The column stands on the cast base of a bench viscometer and guides the carriage that lifts the measuring head. Heights are above the bench.
- Base: top face at 36 mm, underside at 19 mm. It has a 14 mm socket, 5 mm deep, with a 118° drilled cone below and a 10.2 mm hole through.
- Under the base: a 2 mm washer and an M10 nut 8.4 mm high. Keep 5 mm clear of the bench.
- Carriage: 14 mm bore, 48 mm high, underside travelling from 137 to 387 mm. At the top at least 30 mm of it must stay guided.
- Rack: 6 mm wide, 5 mm high, from 129 to 420 mm. Its back lies 3.5 mm behind the column's axis, and it also keeps the carriage from turning. It has 3.4 mm holes at 134.25 and 415.75 mm for M3 × 10 screws.
- Load: a finger pushes back with 5 N at 485 mm.
- Wiped with water and ethanol.
- 1,500 a year.

The carriage rubs on this surface and it is wiped wet, so I want a bare metal that needs no coating. Stainless 303 turns easily and is then ground to 13.95 mm, which leaves 0.05 mm in the carriage's bore.

The shoulder is tapered to match the drill's cone in the base. It centres itself there, and the socket needs no flat floor. A 10 mm spigot runs on through the base to the nut and ends 7 mm above the bench. If the spigot alone took the finger's push, 5 × 455 = 2,275 N mm on 98 mm³ would give 23 MPa.

The rack lies in a milled slot 6.05 mm wide, whose sides take the turning load off the screws. The cutter leaves a round end, so the slot runs on 3 mm below the rack's square foot. The two M3 threads are blind and leave the front of the column whole. The top at 420 mm keeps 33 mm of the raised carriage guided. A 2 mm ring groove lies at 108 mm, below the carriage's travel.

The part in FreeCAD (millimetres):

```python
"""Column."""

import FreeCAD as App
import Part
from FreeCAD import Vector

FORE = Vector(0, -1, 0)
PITCH = {2: 0.4, 2.5: 0.45, 3: 0.5, 4: 0.7, 5: 0.8, 6: 1, 10: 1.5, 14: 1}
RUN = 0.05
BASE_TOP = 36
SOCKET_DEPTH = 5
COLUMN_D = 14
COLUMN_TOP = 420
STUD_D = 10
STUD_END = 7
RING_Z, RING_W, RING_D = 108, 2, 12
RACK_W = 6
RACK_FOOT = 129
SLOT_FLOOR = 3.5
RACK_TAP = 6.5
LIFT_DOWN, LIFT_UP = 102, 148
CARRIAGE_Z = 239
STOP_Z = 26
RACK_SCREWS = [CARRIAGE_Z - LIFT_DOWN - 2.75, CARRIAGE_Z + STOP_Z + LIFT_UP + 2.75]  # their heads end the travel


def turned(*outline):
    """Revolves an outline of (diameter, z) points into a solid."""
    points = [Vector(d / 2, 0, z) for d, z in outline]
    face = Part.Face(Part.makePolygon(points + points[:1]))
    return face.revolve(Vector(0, 0, 0), Vector(0, 0, 1), 360)


def bore(part, at, way, d, depth, point=False):
    part = part.cut(Part.makeCylinder(d / 2, depth, at, way))
    if point:
        part = part.cut(Part.makeCone(d / 2, 0, 0.3 * d, at + way * depth, way))
    return part


def tapped(part, at, way, d, depth):
    """A blind thread, drilled three pitches deeper."""
    part = bore(part, at, way, d, depth)
    return bore(part, at, way, d - PITCH[d], depth + 3 * PITCH[d], point=True)


d = COLUMN_D - RUN
seat = lambda across: (across, BASE_TOP - SOCKET_DEPTH - 0.3 * (COLUMN_D - across))  # it sits in the drill's cone
column = turned(
    (0, STUD_END), (STUD_D - 2, STUD_END), (STUD_D, STUD_END + 1), seat(STUD_D), seat(d),
    (d, RING_Z - RING_W / 2), (RING_D, RING_Z - RING_W / 2), (RING_D, RING_Z + RING_W / 2), (d, RING_Z + RING_W / 2),
    (d, COLUMN_TOP - 0.5), (d - 1, COLUMN_TOP), (0, COLUMN_TOP),
)

# the rack's slot, round at its foot and open at the top
r = (RACK_W + RUN) / 2
foot_left = Vector(-r, SLOT_FLOOR, RACK_FOOT)
foot_right = Vector(r, SLOT_FLOOR, RACK_FOOT)
top_right = Vector(r, SLOT_FLOOR, COLUMN_TOP + 1)
top_left = Vector(-r, SLOT_FLOOR, COLUMN_TOP + 1)
slot = Part.Wire([
    Part.Arc(foot_left, Vector(0, SLOT_FLOOR, RACK_FOOT - r), foot_right).toShape(),
    Part.LineSegment(foot_right, top_right).toShape(),
    Part.LineSegment(top_right, top_left).toShape(),
    Part.LineSegment(top_left, foot_left).toShape(),
])
column = column.cut(Part.Face(slot).extrude(Vector(0, COLUMN_D, 0)))

for z in RACK_SCREWS:
    column = tapped(column, Vector(0, SLOT_FLOOR, z), FORE, 3, RACK_TAP)

result = column
Part.show(result)
```
